- Small window in the front of a drive tray's handle. It shows a ring of status light in four quarters and should look dark when unlit.
- Datum: window axis; z forward from the shoulder it sits on.
- Seat: bore of 10 mm, 2.2 deep from the handle's face, with an 8.4 mm light hole through the shoulder.
- A slot 1.5 wide, cut right through the 1.3 thick shoulder, runs from the light hole out to 4.9 from the axis, on the left, and can set the angle.
- Four light bars end 1.7 behind the shoulder, between radii 2.8 and 4.2. The gaps between them lie left, right, above and below.
- Fingers rub over the handle at each swap; nothing may stand out of its face.
- 200,000 a year.

Smoked polycarbonate passes the light of an LED yet looks dark when it is off, and it stands knocks. It is moulded in a polished tool.

The disc is 9.75 across, 0.125 clear all round, and rests on a shoulder about 0.7 wide, which is the bonding face. At 1.3 thick it lies 0.9 below the handle's face. Four segments are raised by 0.2 to draw the ring, and still end 0.7 below the face, so nothing stands out of it. A fingertip pressed into the 10 mm bore can still touch them.

Each segment spans 70° and is centred on a light bar. The 20° gaps fall on the dark gaps between the bars. At 0.9 wide on a radius of 3.6, the ring stays inside the light hole.

A round disc could be glued in at any angle, so a lug 1.2 wide drops into the slot. It sits in one of the dark gaps and ends 0.7 short of the light bars.

The model, in FreeCAD:

```python
"""Lens. Disc with the four raised segments of the activity ring."""

import math

import FreeCAD as App
import Part
from FreeCAD import Vector

LENS_D = 10
LENS_T = 1.3
LENS_PLAY = 0.25
LUG_X, LUG_W, LUG_L = (-4.75, -3.6), 1.2, 1  # a lug on the lens sets its angle
RING_R, RING_W, RING_H, RING_ARC = 3.6, 0.9, 0.2, 70


def polar(radius, angle):
    """Point at a radius and an angle in degrees."""
    return Vector(
        radius * math.cos(math.radians(angle)), radius * math.sin(math.radians(angle)), 0
    )


lens = Part.makeCylinder((LENS_D - LENS_PLAY) / 2, LENS_T)

lug = Part.makeBox(LUG_X[1] - LUG_X[0], LUG_W, LUG_L, Vector(LUG_X[0], -LUG_W / 2, -LUG_L))

inner, outer = RING_R - RING_W / 2, RING_R + RING_W / 2
segments = []
for quarter in range(4):
    middle = 90 * quarter + 45
    start, end = middle - RING_ARC / 2, middle + RING_ARC / 2
    outline = Part.Wire([
        Part.LineSegment(polar(inner, start), polar(outer, start)).toShape(),
        Part.Arc(polar(outer, start), polar(outer, middle), polar(outer, end)).toShape(),
        Part.LineSegment(polar(outer, end), polar(inner, end)).toShape(),
        Part.Arc(polar(inner, end), polar(inner, middle), polar(inner, start)).toShape(),
    ])
    segment = Part.Face(outline).extrude(Vector(0, 0, RING_H))
    segment.translate(Vector(0, 0, LENS_T))
    segments.append(segment)

result = lens.multiFuse([lug] + segments).removeSplitter()
Part.show(result)
```
